- Job: carries a fire monitor above a truck's bumper deck and brings its water up.
- Heights count from the underside of the mounting plate.
- Mounting plate: steel, 6.35 mm thick, with a 60.6 mm hole. The lower end finishes flush with its underside.
- Three steel gussets stand against the outside, up to 78 mm.
- A supply cable is strapped on between 84 and 92 mm.
- Monitor inlet: G2 female thread (59.6 mm, 11 threads an inch). Its face is at 128 mm and the thread runs 16 mm up from there. A flat gasket, 2.5 mm thick when squeezed, seats at 149 mm.
- Load: 640 N sideways at 403 mm, from any direction, with water at 14 bar.
- Outdoors all year, with road salt.
- 400 a year.

The plate and gussets are steel, so a weldable S235 pipe is the plain choice. Standard 2 in schedule 40 measures 60.3 mm outside. It fits the plate's hole and leaves just enough to turn the 59.6 mm thread directly on it. The mill's tolerance of 1% allows up to 60.9 mm, so a pipe too large for the hole has its lowest 7 mm skimmed to 60.3 mm.

A sawn length is faced to 146.5 mm, which puts its end on the squeezed gasket. The thread is 25 mm long, so it fills the inlet's 16 mm and still shows 6.5 mm below the face. A run-out 4 mm wide and 56.4 mm in diameter lets the threading tool leave.

That run-out is the weakest section, with 2 mm of wall over the 52.5 mm bore. The side load bends it with 640 N × 0.2855 m = 183 N m. On 4,400 mm³ that is 41 MPa. Water at 14 bar pulls the same section with 3,030 N on 335 mm², which adds 9 MPa and makes 50 MPa along the pipe; round the wall it gives 19 MPa. Both are far below the 235 MPa yield. The end has a 1.2 mm chamfer to start the thread. Powder coat goes on after welding, with the top 18.5 mm masked, because a coat of 0.08 mm on the flanks would jam the thread in the inlet. The thread below the face and the run-out are coated against the salt.

The part in CadQuery (millimetres):

```python
"""Riser pipe."""

import cadquery as cq

INLET_Z = 128                      # inlet face over the mounting plate's underside
INLET_D = 59.6
GASKET_SEAT = 21
GASKET_SQUEEZED = 2.5
RISER_D, RISER_WALL, RISER_THREAD = 60.3, 3.91, 25   # 2 in schedule 40

RISER_TOP = INLET_Z + GASKET_SEAT - GASKET_SQUEEZED
RISER_BORE = RISER_D - 2 * RISER_WALL

pipe = (
    cq.Workplane("XY")
    .circle(RISER_D / 2)
    .extrude(RISER_TOP - RISER_THREAD - 4)
    .faces(">Z").workplane()
    .circle((INLET_D - 3.2) / 2)
    .extrude(4)
    .faces(">Z").workplane()
    .circle(INLET_D / 2)
    .extrude(RISER_THREAD)
    .faces(">Z").edges()
    .chamfer(1.2)
    .faces(">Z").workplane()
    .hole(RISER_BORE)
)

result = pipe
```
